We need a running surface for the lip seal between a robot's base and its turning shoulder. The shoulder is cast aluminium, too soft for a lip to run on.

Take the shoulder's flat underside as zero and measure downward. A spigot of Ø154.96 stands 6 mm down from it. The seal, 160 × 180 × 6, is pressed into the base and lies from 1 to 7 mm down; its lip bears at 3.4 mm. The base's deck is at 7 mm and must not be touched.

The shoulder turns at up to 450°/s, back and forth, and the joint is hosed with water. At assembly the shoulder is lowered straight into the seal, where nobody can see or guide the lip. We build 400 robots a year.

The lip runs at π × 0.16 m × 1.25 turns a second = 0.63 m/s, in water. The ring is therefore 420 stainless, which resists rust and can be hardened, here to 48 HRC. It is turned from tube, and after hardening its bore is ground. The track is plunge ground to Ra 0.4, so that no spiral marks pump water under the lip.

It is Ø160 outside and Ø155 inside, a wall of 2.5 mm. The spigot is 0.04 mm smaller than the bore, a gap for retaining compound, which holds the ring and seals behind it.

The ring is 6.5 mm long and ends 0.5 mm above the deck. Its lower end tapers by 1.25 mm in radius over 2.2 mm, which is 30°, to Ø157.5, to spread the lip as the shoulder comes down, and the edge there is rounded to 0.5 mm. A free lip can be 2 mm smaller than its shaft, so a taper to Ø158 would only just enter it, and with the shoulder slightly off centre the ring's edge would catch the lip and fold it.

The taper alone is still too little for a blind fit: seal makers ask for a lead down to about Ø153 on a Ø160 shaft, which is less than the ring's own bore. The seal must therefore be ordered with a free lip of at least Ø158.5, and the shoulder must be lowered on two Ø6 guide pins, screwed into its gear and running in the base's Ø6.6 screw holes. They keep it within 0.3 mm of centre, so the ring's end reaches 78.75 + 0.3 = 79.05 mm from the axis, inside the lip's 79.25 mm. The rounding draws the edge of the end face in by 0.3 mm more, which covers the small play between gear, shoulder and ring. The taper ends 0.9 mm short of where the lip runs.

The model, in CadQuery:

```python
"""J1 seal track. z = 0 is the shoulder's underside and z points up, so the ring lies below zero; DECK and DRUM_LOW are heights above the underside of the robot's foot."""

import cadquery as cq

DECK = 175
J1_SEAL, TRACK_BORE, TRACK_LEAD = (160, 180, 6), 155, (1.25, 2.2)  # its lip runs on a hardened sleeve, with a lead-in so deep and so long
TRACK_ROUND = 0.5  # on the lead-in's lower edge, which meets the lip first
DRUM_LOW = 182

start = DECK + 0.5 - DRUM_LOW
outside, inside = J1_SEAL[0] / 2, TRACK_BORE / 2
edge = 0.4

track = (
    cq.Workplane("XZ")
    .polyline([
        (outside - TRACK_LEAD[0], start),
        (outside, start + TRACK_LEAD[1]),
        (outside, -edge),
        (outside - edge, 0),
        (inside + edge, 0),
        (inside, -edge),
        (inside, start + edge),
        (inside + edge, start),
    ])
    .close()
    .revolve(360, (0, 0), (0, 1))
    .faces("<Z")
    .edges(cq.selectors.RadiusNthSelector(-1))
    .fillet(TRACK_ROUND)
)

result = track
```
